- Pivot for a small detent lever in a gearbox, with a torsion spring round its foot.
- Stands on a flat aluminium boss, the datum, under an M6 screw with an 18 mm washer on top.
- Spring: 12.7 mm inside when fitted, from 0.1 to 8.9 mm above the boss.
- Lever: 2 mm sheet with a 10.25 mm hole, its underside at 10 mm. It must swing freely with the screw tight.
- Side load under 200 N; the lever swings a few degrees at each gear change.
- Works in engine oil.
- 40,000 a year.

A tight screw must not pinch the lever, so the collar takes the clamping force and leaves the lever a gap. Its neck is 10 mm across and 2.3 mm high, which gives the 2 mm lever 0.3 mm of play under the washer and 0.25 mm in its hole.

Below, a 12 mm body 10 mm high carries the lever on its shoulder and keeps the spring centred, with 0.35 mm of clearance all round. The bore is 6.2 mm, close to the screw, so that the pivot stays in place.

Two plain steps and a through hole suit cold heading in C10C steel. The small difference between the diameters keeps the upset modest, and no machining is needed. Motion and load are small enough to leave it unhardened.

The model, in CadQuery:

```python
"""Lever collar. Its axis is z, pointing up from the boss, whose face lies at z = 16 (PIVOT_TOP)."""

import cadquery as cq

PIVOT_TOP = 16
SCREW_HOLE = 6.6
LEVER_Z = 26
SHEET = 2
COLLAR_D = 12
COLLAR_NECK = 10
COLLAR_TOP = LEVER_Z + SHEET + 0.3


def collar_profile():
    r, big, neck = SCREW_HOLE / 2 - 0.2, COLLAR_D / 2, COLLAR_NECK / 2
    return [(r, PIVOT_TOP), (big, PIVOT_TOP), (big, LEVER_Z), (neck, LEVER_Z), (neck, COLLAR_TOP), (r, COLLAR_TOP)]


profile = collar_profile()

result = cq.Workplane("XZ").polyline(profile).close().revolve(360, (0, 0, 0), (0, 1, 0))
```
